Design the driven wheel of the middle spur stage that turns a robot's forearm. It meets a pinion of module 2 with 17 teeth and a 23 mm face, 109 mm away between centres, and sits on a ground shaft seat of 35.05 mm with a 10 x 8 x 18 key. The seat runs 24 mm from a shoulder to a roller bearing, and the pinion's face from 2 mm before that shoulder to 21 mm past it; on the shoulder's side, the output wheel's face lies only 2 mm away. Peak torque is 464 Nm in both directions, at up to 183 rpm, in an oil bath. Play in the mesh should be 0.04 mm, since it shows at the tool; the pinion's teeth are thinned by 0.02 mm of it. Annual quantity: 1,000.

The centre distance sets the teeth: 2 x 109 / 2 - 17 = 92, a pitch diameter of 184. The face is 20 mm, which stays within the pinion's 23 and leaves 4 mm to the bearing.

At peak, the tooth force is 464 / 0.092 = 5.0 kN. With a form factor of about 0.44, the root sees 5,040 / (20 x 2 x 0.44) = 290 MPa. Carburised 16MnCr5 takes that and resists wear. The blank is turned, keyed, hobbed and hardened; then the bore is ground, and a specialist grinds the flanks, which the small play demands.

The 35 mm bore is pressed on 0.05 mm tight. At a friction of 0.12 this carries roughly 550 Nm, so the key is a reserve and does not work loose as the torque reverses.

The wheel is a plain disc without a hub, because the output wheel leaves no room beyond the shoulder.

CAD program (build123d, mm):

```python
"""Wheel B, the driven wheel. It turns about z; its face on the shaft's shoulder lies at z = 188, and the bearing is toward +z."""

import math
from typing import NamedTuple
from build123d import *

STOCK = 3  # default height of a milled flat; this wheel has none


def point(axis, spot, height):
    u, v = spot
    return Vector(*{"x": (height, u, v), "y": (u, height, v), "z": (u, v, height)}[axis])


def toward(way):
    """The unit vector of a way such as "-y"."""
    return point(way[1], (0, 0), 1 if way[0] == "+" else -1)


def facing(way, height, spot=(0, 0)):
    return Plane(point(way[1], spot, height), x_dir=point(way[1], (1, 0), 0), z_dir=toward(way))


def polar(radius, angle, centre=(0, 0)):
    return centre[0] + radius * math.cos(math.radians(angle)), centre[1] + radius * math.sin(math.radians(angle))


def spaced(count, first=0):
    return [first + 360 * k / count for k in range(count)]


def oblong(u0, u1, v0, v1, r):
    """The four corner wheels of a rounded rectangle."""
    return [(u0 + r, v0 + r, r), (u1 - r, v0 + r, r), (u1 - r, v1 - r, r), (u0 + r, v1 - r, r)]


def belt_runs(wheels, grow=0):
    """The straight runs of a belt laid anticlockwise round wheels (u, v, r); r < 0 is a hollow corner."""
    runs = []
    for (u0, v0, r0), (u1, v1, r1) in zip(wheels, [*wheels[1:], wheels[0]]):
        out = math.degrees(math.atan2(v1 - v0, u1 - u0) - math.acos((r0 - r1) / math.hypot(u1 - u0, v1 - v0)))
        runs.append((polar(r0 + grow, out, (u0, v0)), polar(r1 + grow, out, (u1, v1)), out))
    return runs


def belt(axis, wheels, height, grow=0):
    """A face of lines and arcs round the wheels, grown by so much."""
    runs, edges = belt_runs(wheels, grow), []
    for (u, v, r), (_, arrive, before), (leave, end, after) in zip(wheels, [runs[-1], *runs], runs):
        if abs(r + grow) > 1e-6:
            wrap = (after - before) % 360 if r >= 0 else -((before - after) % 360)
            edges.append(Edge.make_three_point_arc(*(point(axis, p, height) for p in (arrive, polar(r + grow, before + wrap / 2, (u, v)), leave))))
        edges.append(Edge.make_line(point(axis, leave, height), point(axis, end, height)))
    return Face(Wire(edges))


def slab(axis, wheels, *levels, mode=Mode.ADD):
    """Extrudes or lofts an outline through levels, each a height or (height, grow)."""
    levels = [level if isinstance(level, tuple) else (level, 0) for level in levels]
    if len(levels) == 2 and levels[0][1] == levels[1][1]:
        return extrude(belt(axis, wheels, *levels[0]), levels[1][0] - levels[0][0], dir=toward("+" + axis), mode=mode)
    return loft([belt(axis, wheels, *level) for level in levels], ruled=True, mode=mode)


def chamfered(profile):
    """A profile's corners (r, z); a third number chamfers that corner."""
    corners = []
    for before, (r, z, *size), after in zip([profile[-1], *profile], profile, [*profile[1:], profile[0]]):
        for other in (before, after) if size else ():
            run = math.hypot(other[0] - r, other[1] - z)
            corners.append((r + (other[0] - r) * size[0] / run, z + (other[1] - z) * size[0] / run))
        corners += [] if size else [(r, z)]
    return corners


def half_section(plane, profile):
    """The face of a profile (r, z) beside the plane's z axis; a third number rounds that corner."""
    at = lambda corner: plane.from_local_coords((corner[0], 0, corner[1]))
    face = Face(Wire.make_polygon([at(corner) for corner in profile]))
    for corner in (c for c in profile if len(c) > 2):
        face = face.fillet_2d(corner[2], [min(face.vertices(), key=lambda v: (Vector(v) - at(corner)).length)])
    return face


def spun(axis, profile, spot=(0, 0), mode=Mode.ADD, arc=(0, 360)):
    """Revolves a profile (radius, height), with rounded corners, about an axis through the spot."""
    plane = Plane(point(axis, spot, 0), x_dir=point(axis, polar(1, arc[0]), 0), z_dir=toward("+" + axis))
    return revolve(half_section(plane, profile), Axis(plane.origin, toward("-y" if axis == "y" else "+" + axis)), arc[1] - arc[0], mode=mode)


def turned(profile, mode=Mode.ADD):
    """Revolves a lathe profile, with chamfered corners, about z."""
    return spun("z", chamfered(profile), mode=mode)


class Flat(NamedTuple):
    """A milled flat inside an outline; width: that of its rim, if the middle is open."""
    way: str
    floor: float
    wheels: list
    width: float = 0
    height: float = STOCK


class Groove(NamedTuple):
    """A milled groove for an O-ring, so far inside an outline."""
    way: str
    face: float
    wheels: list
    inset: float
    width: float = 3
    depth: float = 2


def on(feature):
    """The places of a feature's spots, with z out of the face."""
    return [facing(feature.way, feature[1], spot).location for spot in feature.spots]


def machine(features):
    """Cuts seats, flats and holes out of the part being built."""
    tools = []
    for feature in features:
        if isinstance(feature, Flat):
            tools.append(Solid.extrude(belt(feature.way[1], feature.wheels, feature.floor), toward(feature.way) * feature.height))
        elif isinstance(feature, Groove):
            outer, inner = (belt(feature.way[1], feature.wheels, feature.face, side * feature.width / 2 - feature.inset) for side in (1, -1))
            tools.append(Solid.extrude(Face(outer.outer_wire(), [inner.outer_wire()]), toward(feature.way) * -feature.depth))
        else:
            tool = Solid.revolve(half_section(Plane.XY, feature.profile()), 360, Axis.Z)
            tools += [tool.moved(place) for place in on(feature)]
    if tools:
        add(tools, mode=Mode.SUBTRACT)


class Gear(NamedTuple):
    """Involute spur teeth, 20 degrees, between two heights; one tooth stands on +x."""
    module: float
    teeth: int
    start: float
    end: float
    backlash: float = 0.1  # off each tooth

    @property
    def pitch(self):
        return self.module * self.teeth / 2

    @property
    def tip(self):
        return self.pitch + self.module

    @property
    def root(self):
        return self.pitch - 1.25 * self.module


def toothed_rim(gear):
    base, root = gear.pitch * math.cos(math.radians(20)), gear.root
    involute = lambda r: math.degrees(math.tan(a := math.acos(min(base / r, 1))) - a)
    half = lambda r: math.degrees((math.pi * gear.module / 2 - gear.backlash) / (2 * gear.pitch)) + involute(gear.pitch) - involute(r)
    low, top, edges = max(base, root), gear.tip, []
    for middle, following in zip(spaced(gear.teeth), spaced(gear.teeth, 360 / gear.teeth)):
        at = lambda r, side, tooth=middle: Vector(*polar(r, tooth + side * half(r)), gear.start)
        for side in (-1, 1):
            edges.append(Edge.make_three_point_arc(*(at(r, side) for r in (low, (low + top) / 2, top))))
            edges += [Edge.make_line(at(root, side), at(low, side))] if low > root else []
        edges += [Edge.make_line(at(top, -1), at(top, 1)), Edge.make_line(at(root, 1), at(root, -1, following))]
    extrude(Face(Wire(edges), [Wire.make_circle(root - 1, Plane.XY.offset(gear.start))]), gear.end - gear.start, dir=(0, 0, 1))


KEYS = {19: (6, 6, 3.5, 2.8), 25: (8, 7, 4, 3.3), 35: (10, 8, 5, 3.3)}  # DIN 6885, by shaft: width, height, depth in shaft and hub


def keyway(shaft, start, end):
    width, _, _, depth = KEYS[shaft]
    slab("z", oblong(0, shaft / 2 + depth, -width / 2, width / 2, 0), start, end, mode=Mode.SUBTRACT)


FINE_LASH = 0.02
WHEEL_B = Gear(2, 92, 188, 208, FINE_LASH)


def wheel_blank(gear, bore):
    return [(bore / 2, gear.start, 0.5), (gear.tip, gear.start, 0.3), (gear.tip, gear.end, 0.3), (bore / 2, gear.end, 0.5)]


SEAT_B = 35
profile = wheel_blank(WHEEL_B, SEAT_B)
gear = WHEEL_B
bore = SEAT_B
features = ()

with BuildPart() as piece:
    turned([corner if corner[0] < gear.tip else (gear.root - 0.3, corner[1]) for corner in profile])
    if bore:
        keyway(bore, profile[0][1], gear.end)
    machine(features)
    toothed_rim(gear)

result = piece.part
```
